A battery tray hangs under a drone on four slender posts, which alone would sway fore and aft. One brace on each side must stop that. The year's need is 20.

Requirements, from the foot of the rear post:
- The posts are 6 mm across and 91 mm long, with M3 screws in both ends. The front post stands 106 mm ahead.
- The tray may hang a few millimetres lower than the posts alone would set it, but it must be level, and all four posts must stay the same length.
- Tray and packs weigh about 2.5 kg and may stop at 3 g. Each side then takes 37 N, forward or backward.
- A battery strap passes 6.5 mm inboard of the posts' centres.

A diagonal between the two posts carries the sway as a straight push or pull. The posts' own screws can hold it, so it needs no other fastening: one end lies under the rear post and the other on top of the front one. Both posts are then raised or lowered by the same thickness, and stay equal.

It is a laser-cut strip of 5052, 8 x 1.5 mm, bent up and back by 45°. The 91 mm rise leaves 7.5 mm of foot between each post's centre and the bend, so the post stands on flat metal.

37 N fore and aft is 52 N along the slope. Pushed, the 129 mm strip buckles at about 94 N with pinned ends. Pulled, the 37 N of lift bends the foot between the post's edge and the bend: 37 x 4.5 / 3 = 56 MPa. Its inner edge keeps 2.5 mm from the strap.

The part in FreeCAD (millimetres):

```python
"""Tray stay. Braces the tray fore and aft: from under a rear post to the top of the front one.
Its origin is on the rear post's axis, at the strip's underside, 1.5 mm below the post's foot; y runs forward."""

import math
import FreeCAD as App
import Part
from FreeCAD import Vector

CLEAR_M3 = 3.4
TRAY_POST_L = 91
TRAY_POST_Y = (-42, -148)
TRAY_SHEET, TRAY_BEND_R, TRAY_STAY_W, TRAY_STAY_END = 1.5, 1.5, 8, 5  # the strip's thickness, inner bend radius, width, and reach past each post's centre
TRAY_SPAN = TRAY_POST_Y[0] - TRAY_POST_Y[1]
TRAY_STAY_FOOT = (TRAY_SPAN - TRAY_POST_L) / 2  # from a post to the bend of its stay, which rises at 45 degrees

slant, end = TRAY_SHEET / 2 * math.tan(math.radians(22.5)), TRAY_SPAN + TRAY_STAY_END
face = lambda y, z: [Vector(0, -TRAY_STAY_END, z), Vector(0, TRAY_STAY_FOOT + y, z), Vector(0, TRAY_SPAN - TRAY_STAY_FOOT + y, TRAY_POST_L + z), Vector(0, end, TRAY_POST_L + z)]
under, over = face(slant, 0), face(-slant, TRAY_SHEET)

sketch = Part.Face(Part.makePolygon(under + over[::-1] + under[:1]))
stay = sketch.translated(Vector(-TRAY_STAY_W / 2, 0, 0)).extrude(Vector(TRAY_STAY_W, 0, 0))
for corners, radius in (((over[1], under[2]), TRAY_BEND_R), ((under[1], over[2]), TRAY_BEND_R + TRAY_SHEET)):
    edges = [e for e in stay.Edges if any(e.CenterOfMass.distanceToPoint(corner) < 0.01 for corner in corners)]
    stay = stay.makeFillet(radius, edges)
for y in (0, TRAY_SPAN):
    stay = stay.cut(Part.makeCylinder(CLEAR_M3 / 2, TRAY_POST_L + TRAY_SHEET + 2, Vector(0, y, -1)))

result = stay
Part.show(result)
```
